The sheet-steel cover of a laboratory shaker is open at its ends. This part closes the left end and ties the cover to the bottom panel. Datum: the cover's left end, at mid-depth, on the panel's upper face; x inward, y back, z up.

- Cover's inside outline (y, z): (−139, 0), (−139, 12.1), (−105.1, 54), (123, 54), (139, 12.3), (139, 0) mm. Inside radii are 1 mm at the lower two bends and 6 mm at the top two.
- The end must finish flush with the cover, without a visible joint.
- M3 screws come up through the panel at x = 7.5, y = ±65. They are undone for servicing, with no access from inside.
- The steel drive base on the panel begins at x = 14.5.
- The 6.0 kg shaker is carried by its cover, so each end takes 6.0 × 9.8 / 2 = 29 N.
- Surfaces are wiped with water, detergent or 70% ethanol.
- Yearly need: 1,500.

Two jobs, closing the end and holding two screws, fit in one piece of 1 mm DC01 steel with a single bend. It is laser cut and folded, which needs no special tools for 1,500 a year.

The upright face follows the cover's inside outline, so that it goes into the end. At the cover's full inside width of 278 mm it would have no play for errors in cutting and folding. Its edges along the cover are therefore set back by 0.2 mm, a gap that the weld still closes. So are both ends of the flange below, which makes face and flange 277.6 mm wide. The face is welded there and ground flush, which hides the joint once both are powder coated. The same steel as the cover makes that weld simple.

The lower edge turns inward as a 13 mm flange that lies on the panel. It stops 1.5 mm short of the drive base. An M3 thread cut in 1 mm sheet would have only two turns, so the flange has two 4.25 mm holes for clinch nuts. These stay in place when the screws are undone from below. Common M3 clinch nuts call for that size, +0.08/−0; a 4.2 mm hole would be 0.05 mm too small. At 7.5 mm from the outer face, each nut sits midway between the bend and the flange's edge. Each screw carries about 15 N.

The model, in build123d:

```python
"""Cheek left."""

import math
from build123d import *

WIDTH, DEPTH, HEIGHT, SHEET = 295, 280, 55, 1
LIP, FRONT_ANGLE, BACK_ANGLE = 12.5, 51, 69
BEND_R, TOP_R = 1, 6  # inside radii
CHEEK_FLANGE = 13
WELD_GAP = 0.2  # play along the housing, which the weld closes
CLINCH_HOLE = 4.25  # +0.08/-0, for M3 clinch nuts
COVER_SCREWS = [(x, y) for x in (-140, 140) for y in (-65, 65)]
FRONT_RUN, BACK_RUN = ((HEIGHT - LIP) / math.tan(math.radians(a)) for a in (FRONT_ANGLE, BACK_ANGLE))


def housing_side(inset):
    """The housing seen from the side (y, z): its outside, or with inset = SHEET its inside."""
    y = DEPTH / 2
    with BuildSketch() as side:
        Polygon((-y, -LIP), (y, -LIP), (y, LIP), (y - BACK_RUN, HEIGHT), (FRONT_RUN - y, HEIGHT), (-y, LIP), align=None)
        _, lips, tops = side.vertices().group_by(Axis.Y)
        fillet(tops, TOP_R + SHEET)
        fillet(lips, BEND_R + SHEET)
        if inset:
            offset(amount=-inset)
        split(bisect_by=Plane.XZ, keep=Keep.BOTTOM)
    return side.sketch


def angle_section(leg, rise, t, r):
    """An L with its outer corner at the origin: one leg runs to -x, the other to +y."""
    with BuildSketch() as section:
        for inset, mode in ((0, Mode.ADD), (t, Mode.SUBTRACT)):
            with BuildSketch(mode=mode) as face:
                Polygon((-leg, inset), (-inset, inset), (-inset, rise), (-leg, rise), align=None)
                fillet(face.vertices().sort_by_distance((0, 0, 0))[0], r + t - inset)
    return section.sketch


def make_cheek_right():
    """Welded into the housing's end and ground flush; its outer face is x = 0."""
    with BuildPart() as cheek:
        with BuildSketch(Plane.XZ):
            add(angle_section(CHEEK_FLANGE, HEIGHT, SHEET, BEND_R))
        extrude(amount=DEPTH / 2, both=True)
        with BuildSketch(Plane.YZ):
            add(housing_side(SHEET + WELD_GAP))
        extrude(amount=-CHEEK_FLANGE, mode=Mode.INTERSECT)
        with Locations(*[(x - WIDTH / 2, y, SHEET) for x, y in COVER_SCREWS if x > 0]):
            Hole(CLINCH_HOLE / 2, SHEET)
    return cheek.part


result = mirror(make_cheek_right(), Plane.YZ)
```
